In the nose of a robot's wrist, a slim crossed roller bearing carries the turning tool flange. Its outer ring has to be held against a shoulder, and the grease behind it sealed, in very little room. Positions are ahead of the bearing's front face.

- Bearing: 60 x 76 x 8. The outer ring's face runs from 72 to 76 across; the inner ring turns.
- Housing: aluminium, threaded M78 x 1 from 2 to 14, with a relief of 78.3 behind the thread.
- The flange's collar turns inside, 65 across. Its disc, 79 across, begins 14.5 ahead.
- Lip seal: 65 x 73 x 5, running on the collar.
- The load tilts the bearing with about 5 N m. The ring may not creep or work loose.
- The wrist is greased for life; the part comes out only for repair. 600 a year.

Screws and a clamping ring would need a wider nose, so one threaded ring does both jobs: it clamps the bearing and houses the seal. It is turned from hollow 42CrMo4 bar. Between the thread and the 73 mm seal seat only 2.5 mm of wall remain, thread included, and steel keeps that round where aluminium threads might also gall in the aluminium housing.

A plain nose, 75.5 across and 2 long, reaches through the relief to the bearing. With a bore of 70 it presses on the outer ring only, and it clears the turning collar by 2.5 all round. The bore opens to 73 at 6 ahead; that step stops the seal.

The thread runs from 2 to 13.5, which leaves 1 mm to the flange's disc. Four slots, 4 wide and 2 deep, in the front face take a face spanner. Thread locker keeps the nut from turning, since there is no room for a lock washer.

The model, in CadQuery:

```python
"""Bearing nut. Clamps the outer ring of the nose bearing against its shoulder, and holds the front seal; it goes in with thread locker.

Its axis is Z, and ahead is +Z. The bearing's front face, from which the brief measures, lies at z = 176.
"""

import cadquery as cq

NOSE_BEARING = (60, 76, 8, 168)
SEAL_6 = (65, 73, 5, 182)
NUT_D = 78
NUT_THREAD = (178, 189.5)
NUT_NOSE = 75.5
NUT_BORE = 70
NUT_SLOT = (4, 2)

NUT_REAR = NOSE_BEARING[3] + NOSE_BEARING[2]
NUT_INSIDE = ((SEAL_6[1] + 0.6, NUT_THREAD[1]), (SEAL_6[1], NUT_THREAD[1] - 0.3), (SEAL_6[1], SEAL_6[3]), (NUT_BORE, SEAL_6[3]), (NUT_BORE, NUT_REAR))

(start, end), (wide, deep) = NUT_THREAD, NUT_SLOT
profile = ((NUT_NOSE, NUT_REAR), (NUT_NOSE, start), (NUT_D, start), (NUT_D, end), *NUT_INSIDE)
slot = cq.Workplane("XY", origin=(0, 0, end - deep)).rect(2 * NUT_D, wide).extrude(deep)

nut = (
    cq.Workplane("XZ")
    .polyline([(d / 2, z) for d, z in profile])
    .close()
    .revolve(360, (0, 0), (0, 1))
    .cut(slot)  # for the spanner
    .cut(slot.rotate((0, 0, 0), (0, 0, 1), 90))
)

result = nut
```
